Please design the insulation between a motor's winding and its metal frame. The winding runs at up to 72 V and is proved at 500 V against the frame; it may reach 90 °C.

Heights count from the underside of the toothed core, which is nominally 9.8 mm high. Varnish and the sheets' tolerance may add up to 1 mm, downward from that datum. The core has 36 slots, every 10° from +x. Their floors are 4.0 mm wide at radius 48. Above the core a round hub, 96 mm across, continues upward, and bare enamelled wires 0.9 mm thick lie against it up to a height of 15.0. A circuit board starts at 16.0. Below the core the coils reach down to -1.75, and a turning plate passes at -5.7. Inside the coils a metal bearing retainer, 94.6 mm across and part of the frame, stands from -1.3 to -4.8. Insulation on the teeth begins at radius 48.25, so little thickness is left. We build 300 motors a year.

Only 0.25 mm lies between the frame and the tooth insulation, so this is a film: self-adhesive PET, 0.2 mm thick, far more than 500 V needs. It is laser-cut flat as a comb and rolled warm, so no tool is needed.

A band covers the hub from the core's top to 15.8, above the highest wire and 0.2 mm under the board. From it 36 fingers, 3.8 mm wide, run down the slot floors with 0.1 mm free on each side. They end 2.5 mm below the nominal core, past the coils' lowest point. On a core 1 mm higher the coils reach -2.75, 0.25 mm past the fingers; there the 0.95 mm of air between the coils, which begin at radius 48.25, and the retainer is still ample for 500 V.

The ends meet in the middle of one slot, where they split its finger, with a 0.2 mm gap, too narrow for a 0.9 mm wire to enter. Nicks 0.8 mm deep between the fingers keep the band's free edge from puckering.

The part in CadQuery (millimetres):

```python
"""Root liner. Polyester film between the winding and the frame: a band round the hub, with a finger down the floor of each slot. Its ends meet in the slot along +x."""

import math
import cadquery as cq

SLOTS, CORE_D, SHEET, SHEETS = 36, 124, 0.35, 28
STACK = SHEET * SHEETS
SLOT_FLOOR_D = 96
SLOT_STEP = 360 / SLOTS
FIRST_TOOTH = SLOT_STEP / 2
LINER_T, LINER_R, LINER_FINGER_W, LINER_ABOVE, LINER_BELOW, LINER_NICK, LINER_GAP = 0.2, SLOT_FLOOR_D / 2 + 0.02, 3.8, 6, 2.5, 0.8, 0.2

band = (
    cq.Workplane("XY")
    .workplane(offset=-LINER_BELOW)
    .circle(LINER_R + LINER_T)
    .circle(LINER_R)
    .extrude(LINER_BELOW + STACK + LINER_ABOVE)
)
gap = cq.Workplane("XY").box(
    CORE_D, LINER_GAP, 2 * (STACK + LINER_ABOVE), centered=(False, True, True)
)

# full round above the stack, fingers only below
outline = (
    cq.Workplane("XY")
    .workplane(offset=STACK)
    .circle(CORE_D / 2)
    .extrude(LINER_ABOVE)
    .polarArray(LINER_R, 0, 360, SLOTS)
    .rect(LINER_FINGER_W, LINER_FINGER_W)
    .extrude(-STACK - LINER_BELOW)
)

# nicks keep the free edge from puckering
nick = (
    cq.Workplane("XY")
    .box(1, LINER_NICK * math.sqrt(2), LINER_NICK * math.sqrt(2))
    .rotate((0, 0, 0), (1, 0, 0), 45)
)
nicks = (
    cq.Workplane("XY")
    .workplane(offset=STACK + LINER_ABOVE)
    .polarArray(LINER_R, FIRST_TOOTH, 360, SLOTS)
    .eachpoint(nick.val(), useLocalCoordinates=True)
)

result = band.cut(gap).intersect(outline).cut(nicks)
```
